At the fingertip of an air-driven glove, the last bellows needs an end piece that closes it and passes its thrust into 1.5 mm stretch fabric. Datum is the fabric's face, with x toward the nail and z up. The neck ends at x = -5.5, z = 13 mm, with an 8.0 mm bore that flares after 1.8 mm, a 0.7 mm wall and a ring that closes it to 9.2 mm outside; the bellows behind it is 18 mm across. Thrust reaches 21 N at 160 kPa and tilts up to 33 degrees upward as the joint bends. Under vacuum the part stops its neighbour at x = -17.5 mm on the axis with 9 N. Two 1 mm cords are anchored at x = 3.1, y = ±4.6 mm, and a sewn loop 3 mm wide is available round x = -10.5 mm. Make 100,000 a year.

Toppling is the problem here. In the bent position the thrust turns the part over its front edge with 17.8 N × 13 mm + 11.5 N × 11 mm = 360 N mm, and soft cloth resists that badly near the post. So the foot runs 8 mm back under the bellows, where the loop holds its heel 16 mm behind the front edge. Even alone the loop would carry only 22 N, and six sewing holes ahead of the post share that. The 1.8 mm heel still clears the straight bellows by 2.2 mm.

The 2.4 mm post leans on a 1.6 mm gusset on the nail side. Above the gusset it sees about 24 MPa.

I mould it in PA6 with a blind bore, so no plug can leak. A spigot with an 8.6 mm bead holds the neck. Its nose reaches the stop point and has a cross hole that lets air into the folds.

The part in FreeCAD (millimetres):

```python
"""Tip seat."""

import math

import FreeCAD as App
import Part
from FreeCAD import Vector

AXIS_H = 13  # bellows axis above the orange fabric
SPAN = 24  # a bellows from seat to seat, with its joint straight
SPIGOT_D, BEAD_AT, BEAD_D, BEAD_L, BEAD_CONE = 8.1, 2.8, 8.6, 0.4, 2.2  # the bead locks behind the neck
NOSE_D, NOSE_TIP_D, NOSE_R, NOSE_PORT, NOSE_PORT_AT, AIR_BORE = 5.6, 4.8, 0.7, 1.8, 6.6, 2.4
SEAT_L = 11  # from its one neck's face to the foot's front edge
FOOT_W, FOOT_T, FOOT_CORNER, LEG_W, LEG_T, EYE_D = 12, 1.8, 1.2, 6, 1.2, 9.2
POST_T, GUSSET_T, GUSSET = 2.4, 1.6, (6, 5.7)  # the upright of an end seat, which is pushed from one side only
CAP_D, CAP_H = 7, 1
TIP_HEEL = 8
STITCH_D, STITCH_Y = 1.2, 4.6  # the feet are sewn on through these holes, like buttons
DRAFT = 1
SLOPE = math.tan(math.radians(DRAFT))

X, Y = Vector(1, 0, 0), Vector(0, 1, 0)


def polygon_face(points):
    return Part.Face(Part.makePolygon(points + points[:1]))


def stitch_holes():
    """Each lies open to the needle from above in the finished chain."""
    half = SEAT_L / 2
    free, behind_post = half - LEG_T - STITCH_D, half - POST_T - STITCH_D
    xs = (-behind_post, (free - behind_post) / 2, free)
    return [(x, side * STITCH_Y) for x in xs for side in (-1, 1)]


def stitch_pins(reach):
    return [Part.makeCylinder(STITCH_D / 2, reach, Vector(x, y, 1.5 * FOOT_T - reach)) for x, y in stitch_holes()]


def spigot():
    """Along x from a seat's eye: the neck's seat, the bead and the nose."""
    section = polygon_face([
        Vector(0, 0, 0),
        Vector(SPAN / 2, 0, 0),
        Vector(SPAN / 2, NOSE_TIP_D / 2, 0),
        Vector(BEAD_AT + BEAD_L + BEAD_CONE, NOSE_D / 2, 0),
        Vector(BEAD_AT + BEAD_L, BEAD_D / 2, 0),
        Vector(BEAD_AT, BEAD_D / 2, 0),
        Vector(BEAD_AT, SPIGOT_D / 2, 0),
        Vector(0, SPIGOT_D / 2, 0),
    ])
    body = section.revolve(Vector(0, 0, 0), X, 360)
    rims = [e for e in body.Edges if isinstance(e.Curve, Part.Circle) and e.CenterOfMass.x > BEAD_AT + BEAD_L / 2]
    body = body.makeFillet(NOSE_R, rims)
    port = Part.makeCylinder(NOSE_PORT / 2, BEAD_D, Vector(NOSE_PORT_AT, -BEAD_D / 2, 0), Y)
    return body.cut(port)


def upright(face_x):
    """An eye on its leg, in front of that face."""
    drop = AXIS_H - FOOT_T / 2
    eye = Part.makeCylinder(EYE_D / 2, POST_T, Vector(face_x, 0, AXIS_H), X)
    leg = Part.makeBox(POST_T, LEG_W, drop, Vector(face_x, -LEG_W / 2, FOOT_T / 2))
    return eye.fuse(leg)


def seat_outside():
    rear, front = -SEAT_L / 2 - TIP_HEEL, SEAT_L / 2
    half, edge = FOOT_W / 2, FOOT_W / 2 * SLOPE
    foot = polygon_face([
        Vector(rear, 0, 0),
        Vector(rear, half, edge),
        Vector(rear, half, FOOT_T - edge),
        Vector(rear, 0, FOOT_T),
        Vector(rear, -half, FOOT_T - edge),
        Vector(rear, -half, edge),
    ]).extrude(Vector(front - rear, 0, 0))
    corners = [e for e in foot.Edges if abs(e.CenterOfMass.y) > half - 0.01 and e.Length < FOOT_T]
    foot = foot.makeChamfer(FOOT_CORNER, corners)

    # On the face that the bellows' neck bears on, with x along the bellows
    face_x = -SEAT_L / 2
    place = App.Placement(Vector(face_x, 0, AXIS_H), App.Rotation(Vector(0, 0, 1), 180))
    nose = spigot().transformed(place.toMatrix())

    x = face_x + POST_T / 2
    gusset = polygon_face([
        Vector(x, -GUSSET_T / 2, FOOT_T / 2),
        Vector(x, -GUSSET_T / 2, FOOT_T + GUSSET[1]),
        Vector(x + POST_T / 2 + GUSSET[0], -GUSSET_T / 2, FOOT_T / 2),
    ]).extrude(Vector(0, GUSSET_T, 0))

    cap_x = face_x + POST_T
    cap = Part.makeCylinder(CAP_D / 2, CAP_H / 2, Vector(cap_x, 0, AXIS_H), X)
    cap_end = Part.makeCone(CAP_D / 2, CAP_D / 2 - 1, CAP_H / 2, Vector(cap_x + CAP_H / 2, 0, AXIS_H), X)

    return foot.multiFuse([upright(face_x), nose, gusset, cap, cap_end]).removeSplitter()


def seat_pin(reach):
    """The air way, as the pin that forms it, from behind through the nose: with half the draft, and wider towards the tip."""
    start = Vector(-SEAT_L / 2 + POST_T / 2, 0, AXIS_H)
    return Part.makeCone(AIR_BORE / 2, AIR_BORE / 2 + reach * SLOPE / 2, reach, start, Vector(-1, 0, 0))


moulding = seat_outside().cut([seat_pin(SPAN), *stitch_pins(2 * FOOT_T)])

result = moulding.removeSplitter()
Part.show(result)
```
